This arm carries the left eyepiece of a binocular head and swings to suit the user's eyes. Datum: the hinge axis, and the top face of a fixed 34 mm flange that the arm rests on.

Light comes up the hinge axis. A rhomboid prism, 18 mm square in section and 60 long, centred 18.5 above datum, shifts it 42 mm sideways and sends it up. There an eyepiece tube with an M30 x 1 thread, 7 mm long with its relief, seats at 35.

The hinge journal is 22.96 mm. A shim, wave spring and 28.5 mm nut on it, up to 8.9 high, press the arm down with 120 N on a face 3.5 above datum. An M30 x 1 cap closes the hinge's top at 35. A 2 mm pin, 18.4 off axis, stands 1.5 above datum; with the arm's length at 0° it may travel from 202° to 247°. Below datum, clear a 41 mm round knuckle on the same axis, and the head's top face at 37 below. The right eye's arm, 41 mm wide, runs out from the knuckle at 82° to 127° from this arm's length; from 22.5 mm off axis it also rises to 35 above datum, and there its upright corner nearest the hinge, on this arm's side, has a 14 mm radius. 400 a year.

The arm is one milled piece of 6061, because the hinge, prism and eyepiece axes must stay parallel. It is powder coated outside and matt black inside. The hinge bore, with only 0.04 mm of clearance, the faces that flange and shim press on, and the threads are masked and stay bare.

The prism drops into a side pocket 67 x 20 mm, which leaves 1 mm above and below for cement. An M3 screw through the opposite wall trims its angle while the cement sets. The pocket's floor is 9 mm past centre, so the prism sits on the axis. A thin cover closes the open side.

The hinge bore is 23 mm but only 3.5 long; the flange, pressed by 120 N, keeps the arm square. A 0.4 mm chamfer clears the corner at the flange. Above, a 29 mm bore houses shim, spring and nut, and ends in the cap's thread.

A curved slot, 2.4 wide and 2 deep, stops the pin at both ends. The eyepiece thread is 8.6 deep, with a locking screw. Beyond the hinge, the housing runs 36 mm below datum, 2 mm clear of the knuckle and 1 mm above the head. Its 14 mm corners clear the right eye's arm by 0.7 mm at the closest setting.

The model, in build123d:

```python
"""Left arm. z = 0 is the housing's underside, 36 mm below the datum; x runs along the arm from the hinge axis.
side is -1 here; what the program does for side 1 shapes the right arm, a separate part."""

import math
from build123d import *

LOW = (Align.CENTER, Align.CENTER, Align.MIN)
EASY = 0.03


def polar(r, angle):
    return r * math.cos(math.radians(angle)), r * math.sin(math.radians(angle))


EYE_R, EYE_ANGLE, EYE_RANGE = 42, 58, (-34, 11)  # eye spacing 55 to 75
EYE_HALF = 20.5
EYE_H = 71
KNUCKLE = 35
STOP_R = 18.4
PRISM = 18
TUBE_THREAD = 30
PRISM_Z, POCKET = {1: 19, -1: 54.5}, (EYE_R + PRISM + 7, PRISM + 2, 5.5)  # right arm, left arm
PIVOT_D = 23
PIVOT_L = 3.5
PIVOT_BREAK = 0.4
HINGE_TAPPED = 7.5
STOP_D, STOP_ANGLE, STOP_IN, STOP_SLOT, TUBE_IN, TUBE_TAPPED = 2, 120, 3.5, 2, 10.2, 8.6
PRISM_SET_X = 39
LOCK_Z = 66.5


def outline(*corners):
    """A polygon; a corner's third number is its radius."""
    with BuildSketch() as sketch:
        Polygon(*[c[:2] for c in corners], align=None)
        for x, y, r in (c for c in corners if len(c) > 2):
            fillet(sketch.vertices().sort_by_distance((x, y, 0))[0], r)
    return sketch.sketch


def turned(outside, bore=()):
    """A round piece. A bore that ends on diameter 0 is blind."""
    first, last = outside[0][1], outside[-1][1]
    inside = [*bore, (0, last)] if bore and bore[-1][0] == 0 else bore or [(0, first), (0, last)]
    with BuildPart() as piece:
        with BuildSketch(Plane.XZ):
            Polygon(*[(d / 2, z) for d, z in dict.fromkeys([*outside, *inside[::-1]])], align=None)
        revolve(axis=Axis.Z)
    return piece.part


def drilled(d, depth, tap=0, tapped=0):
    """A hole down from z = 0, with the drill's point, tapped to a depth if tap is given."""
    mouth = [(tap, -tapped), (tap, 0)] if tap else []
    return turned([(0, -depth - 0.3 * d), (d, -depth), (d, -tapped), *mouth])


def facing(at, way):
    return Plane(at, z_dir=way).location


side = -1

far, up = EYE_R + EYE_HALF, side * EYE_HALF
with BuildPart() as arm:
    with BuildSketch():
        add(outline((EYE_R - 19.5, -up, 14), (far, -up, 14), (far, up, 5), (EYE_R - 19.5, up, 5)))
    extrude(amount=EYE_H)
    with BuildSketch(Plane.XY.offset(0 if side > 0 else EYE_H - KNUCKLE)):
        add(outline((0, -up), (far, -up, 14), (far, up, 5), (0, up)))
        Circle(EYE_HALF)
    extrude(amount=KNUCKLE)
    with BuildSketch(Plane.XZ.offset(side * PRISM / 2)):  # the prism's pocket
        with Locations((EYE_R / 2, PRISM_Z[side])):
            RectangleRounded(*POCKET)
    extrude(amount=-side * 40, mode=Mode.SUBTRACT)
    socket = 0 if side > 0 else EYE_H - KNUCKLE
    with Locations((0, 0, socket)):  # the hinge's bearing, chamfered to clear the corner between journal and flange, and the room for its spring and nut
        add(turned([(PIVOT_D + 2 * PIVOT_BREAK, 0), (PIVOT_D, PIVOT_BREAK), (PIVOT_D, PIVOT_L), (TUBE_THREAD - 1, PIVOT_L), (TUBE_THREAD - 1, KNUCKLE - HINGE_TAPPED),
                    (TUBE_THREAD, KNUCKLE - HINGE_TAPPED), (TUBE_THREAD, KNUCKLE)]), mode=Mode.SUBTRACT)
    with Locations((EYE_R, 0, EYE_H)):
        add(turned([(PRISM, PRISM_Z[side] - EYE_H), (PRISM, -TUBE_IN), (TUBE_THREAD - 1, -TUBE_IN), (TUBE_THREAD - 1, -TUBE_TAPPED),
                    (TUBE_THREAD, -TUBE_TAPPED), (TUBE_THREAD, 0)]), mode=Mode.SUBTRACT)
    with Locations(*[facing((x, 0, z), (0, -side, 0)) for x, z in ((PRISM_SET_X, PRISM_Z[side]), (EYE_R, LOCK_Z))]):  # one screw trims the prism while its cement sets, one locks the tube
        Cylinder(1.5, 25, align=LOW, mode=Mode.SUBTRACT)
    if side > 0:  # the stop pin
        with Locations((*polar(STOP_R, STOP_ANGLE), KNUCKLE)):
            add(drilled(STOP_D + EASY, STOP_IN + 0.8), mode=Mode.SUBTRACT)
    else:  # the pin's slot limits the eye spacing
        with BuildSketch(Plane.XY.offset(socket)):
            SlotArc(CenterArc((0, 0), STOP_R, STOP_ANGLE + 2 * EYE_ANGLE + EYE_RANGE[0] + 0.6, EYE_RANGE[1] - EYE_RANGE[0] - 1.2, mode=Mode.PRIVATE), STOP_D + 0.4)
        extrude(amount=STOP_SLOT, mode=Mode.SUBTRACT)

result = arm.part
```
